This sheet, stacked 100 high to 50 mm, is the iron of a six-pole servo motor's stator. We need 2,000,000 a year.

All sizes are about the shaft axis. The stack is shrunk into an aluminium housing bored to 59.94 mm, with 0.06 mm of interference, over a retaining compound for 180 °C. The rotor turning inside is 34.2 mm across and needs 0.4 mm of clearance. A 3 mm steel pin comes in radially through the housing near one end of the stack, with its tip at radius 28.7, to clock it and to take its torque at any heat.

Nine coils of 80 turns, in 0.375 mm wire, are wound in place, one round each tooth, and the wire enters from the bore. Each pole brings 0.54 mWb over the stack's length. At 6,000 rpm the field alternates at 300 Hz. The housing reaches 110 °C.

Alternating flux needs thin, insulated sheets. A hundred in 50 mm makes them 0.5 mm, and M400-50A strip comes with its bonding varnish. Two million a year justify a progressive die.

The outside is 60 mm for the shrink fit and the bore 35 mm for the air gap. The fit alone doesn't hold a hot stack: from 20 to 110 °C the aluminium outgrows the steel by 60 mm x 90 K x 11.6 x 10⁻⁶/K = 0.063 mm, which is all of the interference. The retaining compound holds the stack then, and the pin keeps it from turning. The teeth are 6 mm wide: even if one tooth took a whole pole's flux, it would carry 0.54 mWb / (6 x 50 mm²) = 1.8 T. The yoke behind the slots is 3.2 mm, and half a pole's flux gives 1.7 T there. The remaining area goes to copper.

The slot mouths are 2.2 mm wide, so the wire passes easily. The notch for the pin is 3.05 mm wide and lies behind a tooth, where the flux parts to both sides and the yoke carries least. Every sheet has it, so one die makes them all.

The part in CadQuery (millimetres):

```python
"""Stator lamination."""

from math import cos, radians, sin
import cadquery as cq

SHEET = 0.5
SLOTS, STATOR_D, STATOR_BORE = 9, 60, 35
STATOR_PIN_D = 3
STATOR_PIN_TIP = 28.7
NOTCH_W, NOTCH_ROOT = STATOR_PIN_D + 0.05, STATOR_PIN_TIP - 0.3
SLOT_PITCH = 360 / SLOTS
TEETH = [90 + k * SLOT_PITCH for k in range(SLOTS)]
TOOTH_W, TOOTH_TIP, TOOTH_ROOT, SLOT_MOUTH, SLOT_R = 6, 18.8, 25.2, 2.2, 0.8


def turned_by(point, angle):
    x, y = point
    return x * cos(radians(angle)) - y * sin(radians(angle)), x * sin(radians(angle)) + y * cos(radians(angle))


def on_tooth(out, side):
    """A point of the slot that lies along x, measured along and off the tooth above it."""
    return turned_by((out, -side), SLOT_PITCH / 2)


def slot_corners():
    half = radians(SLOT_PITCH / 2)
    lip = (TOOTH_TIP - SLOT_MOUTH / 2 * sin(half)) / cos(half)
    upper = [on_tooth(TOOTH_ROOT, TOOTH_W / 2), on_tooth(TOOTH_TIP, TOOTH_W / 2), (lip, SLOT_MOUTH / 2), (STATOR_BORE / 2 - 1, SLOT_MOUTH / 2)]
    return [(TOOTH_ROOT / cos(half), 0), *upper, *[(x, -y) for x, y in upper[::-1]]]


def at_mouth(edge):
    return abs(abs(edge.Center().y) - SLOT_MOUTH / 2) < 0.01


# Behind the top tooth, where the yoke carries least.
notch = (
    cq.Workplane("XY")
    .center(0, NOTCH_ROOT + 1.1)
    .rect(NOTCH_W, 2.2)
    .extrude(SHEET)
    .edges("|Z")
    .fillet(0.3)
)

slot = (
    cq.Workplane("XY")
    .polyline(slot_corners())
    .close()
    .extrude(SHEET)
    .edges("|Z")
    .filter(lambda e: not at_mouth(e))
    .fillet(SLOT_R)
    .edges("|Z")
    .filter(at_mouth)
    .fillet(0.3)
)

sheet = cq.Workplane("XY").circle(STATOR_D / 2).circle(STATOR_BORE / 2).extrude(SHEET).cut(notch)
for tooth in TEETH:
    sheet = sheet.cut(slot.rotate((0, 0, 0), (0, 0, 1), tooth + SLOT_PITCH / 2))

result = sheet
```
